Four carriages each need a blade that breaks a light beam at the home position. One part should serve all four, so we need 1,200 a year.

The sensor is a fork with a slot 6 mm wide, open from 4 to 12 mm above the rail seat. Use the slot's middle plane and the beam as datum. The carriage's mounting face looks down at the sensor from 24.5 mm above the rail seat on two axes and from 28 mm on the others. It has two M3 threads, 5 mm either side of the beam at home and 7.5 mm from the middle plane.

On the lower carriages the flag sits in a pocket 24 mm long, which reaches 14 mm from the plane on the threads' side. Carriages can overrun home by 1.5 mm before they meet a buffer. The only load is their acceleration. The air is dry.

Two mounting heights and one sensor decide the blade's length. At 19 mm, its tip stands 5.5 mm above the rail seat on the low carriages, 1.5 mm clear of the slot's floor. On the high ones it stands at 9 mm and still dips 3 mm into the slot. That breaks the beam only if the beam lies wholly more than 9 mm above the rail seat; at the slot's mid-height, 8 mm, it would pass 1 mm under the tip. The beam's height isn't given, so read it from the sensor's data sheet before the flag is made.

The blade is 1 mm thick, which leaves 2.5 mm each side in the slot. It is 18 mm long, so the beam stays broken for 9 mm either side of home, well past the 1.5 mm overrun. The foot reaches 11.5 mm from the middle plane and fits the pocket. Its two 3.4 mm holes let the flag shift slightly before the screws are tightened.

An angle with one bend is the simplest form: laser-cut DC01, bent and zinc plated. Steel keeps so thin a blade straight, and the plating is enough for dry air.

The part in FreeCAD (millimetres):

```python
"""Home flag. x = 0 is the beam at home, y = 0 the slot's middle plane, z = 0 the carriage's mounting face."""

import math
import FreeCAD as App
import Part
from FreeCAD import Vector

CLEAR = {3: 3.4, 4: 4.5, 5: 5.5, 6: 6.6, 8: 9}
FLAG_L = 18
FLAG_DROP = 19
FLAG_FOOT = 12
FLAG_PITCH = 10
FLAG_SCREW = -7.5
FLAG_T = 1
BEND_R = 1  # inside the bend


def bent_section(x):
    """The section of the bent sheet, in the plane at x."""
    front = FLAG_T / 2
    back = front - FLAG_T
    foot = front - FLAG_FOOT
    outer = BEND_R + FLAG_T
    bend_y, bend_z = front - outer, -outer

    def point(y, z):
        return Vector(x, y, z)

    def bend(radius):
        middle = radius * math.sqrt(0.5)
        return Part.Arc(
            point(bend_y + radius, bend_z),
            point(bend_y + middle, bend_z + middle),
            point(bend_y, bend_z + radius),
        ).toShape()

    return Part.Face(Part.Wire([
        Part.makeLine(point(front, -FLAG_DROP), point(front, bend_z)),
        bend(outer),
        Part.makeLine(point(bend_y, 0), point(foot, 0)),
        Part.makeLine(point(foot, 0), point(foot, -FLAG_T)),
        Part.makeLine(point(foot, -FLAG_T), point(bend_y, -FLAG_T)),
        bend(BEND_R),
        Part.makeLine(point(back, bend_z), point(back, -FLAG_DROP)),
        Part.makeLine(point(back, -FLAG_DROP), point(front, -FLAG_DROP)),
    ]))


def make_home_flag():
    flag = bent_section(-FLAG_L / 2).extrude(Vector(FLAG_L, 0, 0))
    holes = [
        Part.makeCylinder(CLEAR[3] / 2, FLAG_T, Vector(x, FLAG_SCREW, -FLAG_T))
        for x in (-FLAG_PITCH / 2, FLAG_PITCH / 2)
    ]
    return flag.cut(holes)


result = make_home_flag()
Part.show(result)
```
